- Stops a robot's turning column when it overruns, and is the part that gives way.
- Datum: column axis x = y = 0, floor z = 0. The finger points at the axis along y.
- It sits on two bosses at z 142, with M12 threads at (±84, 164).
- The column is Ø296. Its lug is 34 mm wide with R5 at its root, reaches to radius 166 and spans z 137 to 159.
- At each end of the working range the lug's centre stands 10° from the finger's centre line and mustn't touch. A rubber sleeve 2.5 mm thick goes on the tip.
- Overrun: 585 J, while the motor still pushes with 444 N·m. The column must stop within 15°.
- Lug and bosses bear 35 kN.
- Changed from outside, in grit and mist. 150 a year.

To take 585 J and the motor's push, about 700 J, within 15° (41 mm of arc), the finger must fold at some 17 kN on average. That calls for a ductile steel and a long bending length: S355 plate, 19.05 mm thick, plasma cut, drilled and zinc plated.

The plate runs outward from its screws, and the finger comes back from y 250 to y 151, 3 mm off the column. It is thus 99 mm long, yet the blow passes within 12 mm of the screws' line and twists the joint little.

It tapers from 27 mm at the root to 11 mm at the tip, so that it bends along its length and not only at the root. The lug first meets the very tip. The weakest section, 16.2 mm wide and 37 mm from there, starts to fold at 345 × 19.05 × 16.2² / 4 / 37 = 12 kN (S355 yields at 345 MPa when thicker than 16 mm). The force rises as the steel hardens and the contact moves outward; the energy is to be tested. With its sleeve, the tip clears the lug by about 1 mm at the end of the range. The 13.5 mm holes let the finger sit 0.75 mm to one side, and as the lug is cast and the tip plasma cut, they could then touch. So the finger is set to equal gaps at both ends of the range before its screws are tightened.

The model, in build123d:

```python
"""Stop finger. x and y are as in the brief; z = 0 is the plate's underside, 142 over the floor."""

import math
from typing import NamedTuple
from build123d import *

UPPER_ARM = 340
X = Vector(1, 0, 0)
Z = Vector(0, 0, 1)
LEAD_IN = 0.6
PITCH = {3: 0.5, 4: 0.7, 5: 0.8, 6: 1, 8: 1.25, 10: 1.5, 12: 1.75}
TAP_DRILL = {3: 2.5, 4: 3.3, 5: 4.2, 6: 5, 8: 6.8, 10: 8.5, 12: 10.2}
CLEARANCE = {3: 3.4, 4: 4.5, 5: 5.5, 6: 6.6, 8: 9, 10: 11, 12: 13.5}


class Plug(NamedTuple):
    high: float
    wide: float
    long: float
    spacing: float
    station: float  # its middle, from the motor's rear
    lead: float  # its cable's middle, over the motor's side


class Motor(NamedTuple):
    frame: float
    length: float
    flange: float
    spigot: float
    circle: float
    screw: int
    shaft: int
    shaft_length: float
    cap: float
    torque: float  # rated, N m; three times as much at peak
    grams: int
    plug: Plug


SMALL_PLUG = Plug(12, 13, 24, 14, 63, 4)
MOTOR_600 = Motor(60, 138, 7, 50, 70, 4, 14, 30, 48, 1.91, 2000, SMALL_PLUG)
PLATE_SIZE = (198, 120)
PLATE_THICK = 4.76
PLATE_SCREWS = [(x, y) for x in (-93, -31, 31, 93) for y in (-54, 54)]
CONNECTORS = {"Signal": ((-69, 0), 90, 93), "Power": ((36, -27), 0, 113)}
BOARD_AT = (20, 21)
BOARD_HOLES = (122, 24)
CELL_AT = (34, 6)
CELL_WINDOW, BATTERY_LID, BATTERY_LID_HOLES = (54, 23), (132, 46), (90, 35)
EARTH_AT = (-33, -27)
BOTTOM_R = 153
BOTTOM_THICK = 1.9
BOTTOM_BOLTS = (292, 8, 4)
FINGER = (27, 151, 250, 19.05)
FINGER_BOLT = (84, 164)
FINGER_TIP, FINGER_RUBBER = (11, 14), 2.5  # width and length of its straight tip, which wears a rubber sleeve
BRACKET_THICK = 3.04
ARM_COVER = 3.04
ARM_COVER_OUTLINE, ARM_COVER_HOLES = (100, 150, 10), (84, 134)  # in the middle of the arm, between the ducts
ARM_SCREWS = [(a * ARM_COVER_HOLES[0] / 2, (UPPER_ARM + b * ARM_COVER_HOLES[1]) / 2) for a in (-1, 1) for b in (-1, 0, 1)]
DUCT_LID = 3.04
J2_DUCT, J3_DUCT = (185, -64), (140, 140)  # from the joint to the leg: length, angle
DUCT_HEAD_R = 86
DUCT_END_R = 50
BELT_LID = (-125, 169, 54, 72)
BELT_LID_SCREWS = [(0, -29), (0, 29)]
COUPLER_SCREWS = [(-60, 38), (60, 38)]
COUPLER_PITCH = 26
COUPLER_THREAD = 16
MOTOR_PLATE, PLATE_SLOTS, SLOT_TRAVEL = 4.76, [(x, y) for x in (-20, 2) for y in (-40, 40)], 8
MOTOR_PLATE_OUTLINE = [(-23, -40, 9), (5, -40, 9), (24, -24, 6), (24, 24, 6), (5, 40, 9), (-23, 40, 9)]  # its nose ends flush with the motor's flange, and leaves room to tension the J5 belt
LID_SIZE = (128, 68)
LID_THICK = 3.04
WRIST_LID_SCREWS = [(x, y) for x in (-54, 29) for y in (-27, 27)]


def frame(origin, z_dir, x_dir=X):
    return Plane(origin=origin, x_dir=x_dir, z_dir=z_dir)


def on(plane, points, z=0):
    return [plane.from_local_coords((x, y, z)) for x, y in points]


def polar(radius, angle):
    return radius * math.cos(math.radians(angle)), radius * math.sin(math.radians(angle))


def bolt_circle(circle, count, thread=None):
    """Holes that straddle the x axis."""
    return [polar(circle / 2, (k + 0.5) * 360 / count) for k in range(count)]


def corners(width, height, at=(0, 0)):
    return [(at[0] + a * width / 2, at[1] + b * height / 2) for a, b in ((-1, -1), (1, -1), (1, 1), (-1, 1))]


def rounded(width, height, radius, at=(0, 0)):
    return [(x, y, radius) for x, y in corners(width - 2 * radius, height - 2 * radius, at)]


def contour(circles, inset=0):
    """The outline that a belt takes round the circles, moved inward by inset."""
    wheels = [(Vector(x, y), r - inset) for x, y, r in circles]
    if len(wheels) == 1:
        return Wire.make_circle(wheels[0][1], Plane(wheels[0][0]))
    spans = list(zip(wheels, wheels[1:] + wheels[:1]))
    normals = [math.degrees(math.atan2((q - p).Y, (q - p).X) - math.acos((r - s) / (q - p).length)) for (p, r), (q, s) in spans]
    edges = []
    for k, ((p, r), (q, s)) in enumerate(spans):
        come, go = normals[k - 1], normals[k]
        sweep = (go - come) % 360 if r > 0 else -((come - go) % 360)
        if 1e-6 < abs(sweep) < 359.999:
            edges.append(Edge.make_three_point_arc(*(p + Vector(polar(r, come + sweep * t)) for t in (0, 0.5, 1))))
        edges.append(Edge.make_line(p + Vector(polar(r, go)), q + Vector(polar(s, go))))
    return Wire(edges)


def lathe(points, plane=Plane.XY):
    """A body of revolution about the plane's z, from (radius, z)."""
    return plane * Solid.revolve(Face(Wire.make_polygon([(r, 0, z) for r, z, *_ in points])), 360, Axis.Z)


class Cut(NamedTuple):
    """One machined feature. axis points out of the work, toward the spindle."""
    kind: str
    name: str
    at: list
    axis: Vector
    size: object
    depth: float
    more: object = None


def drilled(name, at, axis, d, depth):
    return Cut("drill", name, at, axis, d, depth)


def reamed(name, at, axis, d, depth):
    return Cut("ream", name, at, axis, d, depth)


def tapped(name, at, axis, thread, depth):
    return Cut("tap", name, at, axis, thread, depth)


def pilot_of(cut):
    """Diameter and full depth of the drill that makes or opens a hole."""
    if cut.kind == "tap":
        return TAP_DRILL[cut.size], cut.depth + 2 * PITCH[cut.size]
    return (round(cut.size - 0.2, 1), cut.depth + 1) if cut.kind == "ream" else (cut.size, cut.depth)


POINT, JIG_POINT = (math.tan(math.radians(90 - angle / 2)) for angle in (140, 118))  # height of a drill's point, by its radius: on the mill and on the drill press


def cutter(cut):
    """The room that a machined feature takes, as solids."""
    if cut.kind == "face":
        return [Solid.extrude(cut.more * Face(contour(rounded(*cut.size))), cut.axis * cut.depth)]
    r = cut.size / 2
    if cut.kind == "notch":
        return [Solid.extrude(frame(cut.at[0], cut.axis, cut.more) * Face(contour([(0, 0, r), (cut.size, 0, r)])), -cut.axis * cut.depth)]
    if cut.kind == "step":
        section = [(r, -cut.depth), (cut.more / 2, -cut.depth), (cut.more / 2, 0), (r, 0)]
    elif cut.kind == "spot":
        section = [(0, 0), (r, 0), (r, cut.depth), (0, cut.depth)]
    elif cut.kind in ("bore", "back"):
        section = [(0, -cut.depth), (r, -cut.depth), (r, 0), (0, 0)]
    elif cut.kind == "entry":
        section = [(0, 0), (r + cut.depth, 0), (r, cut.depth), (0, cut.depth)]
    elif cut.kind == "seat":
        section = [(0, -cut.depth), (r, -cut.depth), (r, -LEAD_IN), (r + LEAD_IN, 0), (0, 0)]
    else:
        d, depth = pilot_of(cut)
        step = [(d / 2, -cut.depth), (r, -cut.depth)] if cut.kind != "drill" else []
        section = [(0, -depth - d / 2 * (cut.more or POINT)), (d / 2, -depth), *step, (r, 0), (0, 0)]
    return [lathe(section, Plane(origin=p, z_dir=cut.axis)) for p in cut.at]


def machine(cuts):
    """Takes the features from the part that is being built."""
    for cut in cuts:
        if cut.kind == "face":
            add(cutter(cut), mode=Mode.SUBTRACT)
    for kinds in (("bore", "seat", "step", "back"), ("spot", "notch", "entry"), ("drill", "ream", "tap")):
        if rooms := [room for cut in cuts if cut.kind in kinds for room in cutter(cut)]:
            add(rooms, mode=Mode.SUBTRACT)


FINGER_BOLTS = [(s * FINGER_BOLT[0], FINGER_BOLT[1]) for s in (-1, 1)]
BOARD_SCREWS = [*corners(*BOARD_HOLES)[:2], (0, BOARD_HOLES[1] / 2)]
STANDOFFS = [(BOARD_AT[0] + x, BOARD_AT[1] + y) for x, y in BOARD_SCREWS]
HATCH = (BOARD_AT[0], BOARD_AT[1] + CELL_AT[1])
BATTERY_LID_SCREWS = corners(*BATTERY_LID_HOLES, HATCH)
LID_INSET = 6


def duct_outline(duct):
    return [(0, 0, DUCT_HEAD_R), (duct[0], 0, DUCT_END_R)]


def lid_screws(duct):
    """Round the drum, a third of the way along each flank, and round the leg."""
    flank = math.degrees(math.acos((DUCT_HEAD_R - DUCT_END_R) / duct[0]))
    head, end = (lambda a: Vector(polar(DUCT_HEAD_R - LID_INSET, a))), (lambda a: X * duct[0] + Vector(polar(DUCT_END_R - LID_INSET, a)))
    half = [head(120), head(flank) * 0.65 + end(flank) * 0.35, end(40)]
    return [(LID_INSET - DUCT_HEAD_R, 0), *((p.X, s * p.Y) for p in half for s in (-1, 1))]


class Blank(NamedTuple):
    thickness: float
    outline: list
    windows: list = []  # outlines
    holes: list = []  # (points, diameter)
    cuts: list = []


PLATE_TOP = Plane.XY.offset(PLATE_THICK)


def connector_holes(length):
    return length - 10, 32


def connector_cutout(length):
    return length - 27, 35


CONNECTOR_SCREWS = [p for at, turn, length in CONNECTORS.values() for p in corners(*connector_holes(length)[::-1 if turn else 1], at)]
CONNECTOR_WINDOWS = [rounded(*connector_cutout(length)[::-1 if turn else 1], 2, at) for at, turn, length in CONNECTORS.values()]
CELL_WINDOWS = [rounded(*CELL_WINDOW, 3, (HATCH[0] + s * CELL_AT[0], HATCH[1])) for s in (-1, 1)]
COUPLERS = corners(COUPLER_PITCH, COUPLER_PITCH)
FINGER_HALF = [(FINGER_TIP[0] / 2 - 2, FINGER[1] + 2, 2), (FINGER_TIP[0] / 2 + 20, FINGER[1] + FINGER_TIP[1], -20), (FINGER[0] / 2 + 12, FINGER[2] - 12, -12),
               (FINGER_BOLT[0] - 27, FINGER[2] - 12, -12), (*FINGER_BOLT, 15), (FINGER_BOLT[0] - 5, FINGER[2] + 8, 20)]
STANDOFF_HOLE, PLATE_OUTLINE, WRIST_LID_OUTLINE = {3: 4.2, 4: 7.1}, rounded(*PLATE_SIZE, 5), rounded(*LID_SIZE, 8)
BLANKS = {
    "Arm cover": Blank(ARM_COVER, rounded(*ARM_COVER_OUTLINE, (0, UPPER_ARM / 2)), [], [(ARM_SCREWS, CLEARANCE[4])]),
    "Bottom cover": Blank(BOTTOM_THICK, [(0, 0, BOTTOM_R)], [], [(bolt_circle(*BOTTOM_BOLTS), CLEARANCE[4])]),
    "Duct lid": Blank(DUCT_LID, duct_outline(J2_DUCT), [], [(lid_screws(J2_DUCT), CLEARANCE[4])]),
    "Elbow duct lid": Blank(DUCT_LID, duct_outline(J3_DUCT), [], [(lid_screws(J3_DUCT), CLEARANCE[4])]),
    "Battery lid": Blank(LID_THICK, rounded(*BATTERY_LID, 4, HATCH), [], [(BATTERY_LID_SCREWS, CLEARANCE[4])]),
    "Wrist lid": Blank(LID_THICK, WRIST_LID_OUTLINE, [], [(WRIST_LID_SCREWS, CLEARANCE[4])]),
    "Belt lid": Blank(LID_THICK, rounded(*BELT_LID[2:], 8), [], [(BELT_LID_SCREWS, CLEARANCE[4])]),
    "Coupler plate": Blank(BRACKET_THICK, [(-14, -14, 12), (14, -14, 12), (30, 27, -4), (*COUPLER_SCREWS[1], 6), (0, 140, -100), (*COUPLER_SCREWS[0], 6), (-30, 27, -4)], [],
                           [(COUPLER_SCREWS, CLEARANCE[5]), (COUPLERS, COUPLER_THREAD + 0.3)]),
    "Stop finger": Blank(FINGER[3], FINGER_HALF + [(-x, y, r) for x, y, r in FINGER_HALF[::-1]], [], [], [
        drilled("screw holes", on(Plane.XY, FINGER_BOLTS, FINGER[3]), Z, CLEARANCE[12], FINGER[3] + 3)]),
    "Finger buffer": Blank(FINGER_TIP[1], rounded(FINGER_TIP[0] + 2 * FINGER_RUBBER, FINGER[3] + 2 * FINGER_RUBBER, 2), [rounded(FINGER_TIP[0] - 0.6, FINGER[3] - 0.6, 0.5)]),
    "Connector plate": Blank(PLATE_THICK, PLATE_OUTLINE, CONNECTOR_WINDOWS + CELL_WINDOWS, [(PLATE_SCREWS, CLEARANCE[4])], [
        tapped("connector and lid screws", on(PLATE_TOP, CONNECTOR_SCREWS + BATTERY_LID_SCREWS), Z, 4, 7),
        reamed("earth standoff", on(PLATE_TOP, [EARTH_AT]), Z, STANDOFF_HOLE[4], 6),
        reamed("standoffs", on(PLATE_TOP, STANDOFFS), Z, STANDOFF_HOLE[3], 6)]),
    "Motor plate": Blank(MOTOR_PLATE, MOTOR_PLATE_OUTLINE, [[(x - SLOT_TRAVEL / 2, y, CLEARANCE[5] / 2), (x + SLOT_TRAVEL / 2, y, CLEARANCE[5] / 2)] for x, y in PLATE_SLOTS], [([(0, 0)], MOTOR_600.spigot + 0.4)], [
        tapped("motor screws", on(Plane.XY, bolt_circle(MOTOR_600.circle, 4), MOTOR_PLATE), Z, MOTOR_600.screw, 7)]),
}
blank = BLANKS["Stop finger"]

with BuildPart() as piece:
    with BuildSketch():
        add(Face(contour(blank.outline), [contour(w) for w in blank.windows]))
        for points, d in blank.holes:
            with Locations(*points):
                Circle(d / 2, mode=Mode.SUBTRACT)
    extrude(amount=blank.thickness)
    machine(blank.cuts)

result = piece.part
```
